- For lifting the loose lid off a laboratory chiller's tank, with wet fingers, many times a week.
- Load: lid, locating pan and handle weigh about 0.4 kg, so 4 N. The lid is not latched.
- Lid: flat, 140 × 100 mm. The handle stands along its long centreline.
- Two M4 screws, 96 mm apart and central, come up through the lid. They reach 5 mm above its top face, and no screw may show from above.
- Fingers must fit between handle and lid.
- Splashes of water, glycol and ethanol; wiped clean with the lid.
- 1,000 needed a year.

With only 4 N to lift, grip and screws set the sizes, not strength. The handle is a flat bow, laser cut from 8 mm 304 plate, which gives legs and arch in one cut without bending or welding. It is then drilled, tapped, deburred and polished.

- **Arch.** It rises to 24 mm and is 4 mm thick in the middle, which leaves 20 mm for the fingers and 86 mm between the feet. As a simple beam it sees 4 × 96/4/21 = 5 MPa.
- **Feet.** Each is 10 × 8 mm, which leaves at least 2 mm of metal round an M4 thread. A thinner plate would leave less.
- **Threads.** They are 7 mm deep, so the screws clamp before they reach the end. The drill stops at 11 mm, nearly 5 mm below the bow's top face, and nothing shows from above.
- **Ends.** The arch runs out 3 mm beyond each foot.

CAD program (build123d, mm):

```python
"""Handle."""

from build123d import *

BOTH = (-1, 1)
HANDLE_SPAN, HANDLE_H, HANDLE_T = 96, 24, 8
BOW_T, LEG_W, HORN_X, HORN_Z = 4, 10, 56, 11
HANDLE_TAP, HANDLE_DRILL = 7, 10  # depths


def turned(profile, place=Location(), mode=Mode.ADD):
    """A profile of (radius, height) revolved about the z axis of a place."""
    with BuildPart() as body:
        with BuildSketch(Plane.XZ):
            Polygon(*profile, align=None)
        revolve()
    add(place * body.part, mode=mode)


def handle_outline():
    inner, outer = (HANDLE_SPAN - LEG_W) / 2, (HANDLE_SPAN + LEG_W) / 2
    spring, horn = (inner - 5, HORN_Z + 3), (HORN_X - 1, HORN_Z + 2)
    with BuildSketch() as outline:
        with BuildLine():
            RadiusArc(spring, (inner, 9), 8)
            Polyline((inner, 9), (inner, 0), (outer, 0), (outer, 5))
            TangentArc((outer, 5), (HORN_X, HORN_Z), tangent=(0, 1))
            Line((HORN_X, HORN_Z), horn)
            mirror(about=Plane.YZ)
            for (x, z), crown in ((spring, HANDLE_H - BOW_T), (horn, HANDLE_H)):
                ThreePointArc((-x, z), (0, crown), (x, z))
        make_face()
    return outline.face()


with BuildPart() as handle:
    extrude(Plane.XZ * handle_outline(), HANDLE_T / 2, both=True)
    for i in BOTH:  # M4
        turned([(0, 0), (2, 0), (2, HANDLE_TAP), (1.65, HANDLE_TAP), (1.65, HANDLE_DRILL), (0, HANDLE_DRILL + 1)],
               Pos(i * HANDLE_SPAN / 2, 0), Mode.SUBTRACT)

result = handle.part
```
